Design the nut that turns a small screw's rotation into a slide's feed. The screw is 5.8 mm over its crests, right-handed with a 2 mm lead, and 1.2 mm balls run with their centres on a 6 mm circle. The nut sits in the slide's 12 mm bore, 13 mm deep, and a key there needs a notch 2 mm wide and 1.5 mm deep in the front end.

Two return pieces lead the balls back over the screw's crest, one for each single-turn circuit. Each has a head 4.96 mm long with a flat seat 4.65 mm from the axis, and below it a plug 3.96 mm along the axis by 4.56 mm across, with 0.9 mm corners. About 24 balls carry at once. Loads are 100 N in work and 500 N at standstill. Build 2,000 a year.

At standstill each carrying ball presses with 500 / (24 × 0.7) = 30 N, so the track must be hard: 100Cr6, turned, hardened to 60 HRC and lapped, with the outside ground to fit the slide.

The track is a gothic arch of 0.66 mm radius, so each ball bears at about 45 degrees and has little end play. A relieved root holds grease and leaves 2.4 mm of wall behind it. The bore is 6.3 mm, clear of the screw's crests.

The two slots are 5 mm long, centred 4 and 9 mm from the rear face and on opposite sides. On one side, at that spacing, they would run into each other. Half a turn is 1 mm of lead, so opposite slots must lie an odd number of millimetres apart to meet the track alike, and 5 mm does. The notch stands a quarter turn from both, in full wall.

The model, in CadQuery:

```python
"""Ball nut."""

import math
import cadquery as cq

EDGE = 0.2
LEAD_IN = 0.3
LEAD = 2
BALL_PCD = 6
TRACK_R, TRACK_OFFSET = 0.66, 0.04  # gothic arch in screw and nut: contact at 45 degrees
ARCH_FROM, ARCH_TO = 25, 60  # degrees from the root; the flank runs on straight to the crest
ROOT_W, ROOT_DEPTH = 0.4, 0.62  # relief that the balls never touch, below their centres; it holds the grease
NUT_D, NUT_L, NUT_BORE = 12, 13, 6.3
NOTCH_W, NOTCH_DEPTH, NOTCH_TURN = 2, 1.5, 90
INSERT_L, INSERT_SEAT = 5, 4.65  # head: length along the nut, and its flat seat from the axis
INSERT_AT = [(9, 0), (4, 180)]  # along the nut, and round it
WINDOW_W = 4.6
WINDOW_L = 4
WINDOW_R = 0.9


def polar(radius, degrees):
    return radius * math.cos(math.radians(degrees)), radius * math.sin(math.radians(degrees))


def arch(degrees, radius=TRACK_R):
    """A point of the track's flank, as depth and offset from the balls' centre line. The flank is struck from beyond that line."""
    return tuple(v - TRACK_OFFSET for v in polar(radius, degrees))


def track_turn():
    """One right-hand turn of the ball track, from z = 0 on +x."""
    mouth = (0, arch(ARCH_TO)[1] + arch(ARCH_TO)[0] / math.tan(math.radians(ARCH_TO)))
    corners = [(ROOT_DEPTH, ROOT_W / 2), arch(ARCH_FROM), arch((ARCH_FROM + ARCH_TO) / 2), arch(ARCH_TO), mouth]
    upper, lower = ([(BALL_PCD / 2 + depth, side * offset) for depth, offset in corners] for side in (1, -1))
    return (
        cq.Workplane("XZ")
        .moveTo(*upper[0])
        .lineTo(*upper[1])
        .threePointArc(upper[2], upper[3])
        .lineTo(*upper[4])
        .lineTo(*lower[4])
        .lineTo(*lower[3])
        .threePointArc(lower[2], lower[1])
        .lineTo(*lower[0])
        .close()
        .sweep(cq.Wire.makeHelix(LEAD, LEAD, BALL_PCD / 2), isFrenet=True)
    )


def make_nut():
    nut = (
        cq.Workplane("XY")
        .circle(NUT_D / 2)
        .circle(NUT_BORE / 2)
        .extrude(NUT_L)
        .edges("%CIRCLE")
        .edges(cq.selectors.RadiusNthSelector(0))
        .chamfer(LEAD_IN)
        .edges("%CIRCLE")
        .edges(cq.selectors.RadiusNthSelector(-1))
        .chamfer(EDGE)
    )

    turn = track_turn().val()
    turns = [turn.moved(cq.Location((0, 0, LEAD * k))) for k in range(-1, math.ceil(NUT_L / LEAD) + 1)]
    nut = nut.cut(cq.Workplane("XY").newObject(turns))

    for z, angle in INSERT_AT:
        seat = cq.Plane(origin=(*polar(INSERT_SEAT, angle), z), xDir=(0, 0, 1), normal=(*polar(1, angle), 0))
        # cross slot for the insert's head
        slot = cq.Workplane(seat).rect(INSERT_L, NUT_D).extrude(NUT_D / 2)
        # window into the track
        outline = cq.Sketch().rect(WINDOW_L, WINDOW_W).vertices().fillet(WINDOW_R)
        window = cq.Workplane(seat).placeSketch(outline).extrude(-INSERT_SEAT + 1)
        nut = nut.cut(slot).cut(window)

    # the slide's key holds the nut by this notch
    notch = (
        cq.Workplane("XY", origin=(0, 0, NUT_L))
        .polarArray(NUT_D / 2, NOTCH_TURN, 360, 1)
        .rect(NUT_D, NOTCH_W)
        .extrude(-NOTCH_DEPTH)
    )
    return nut.cut(notch)


result = make_nut()
```
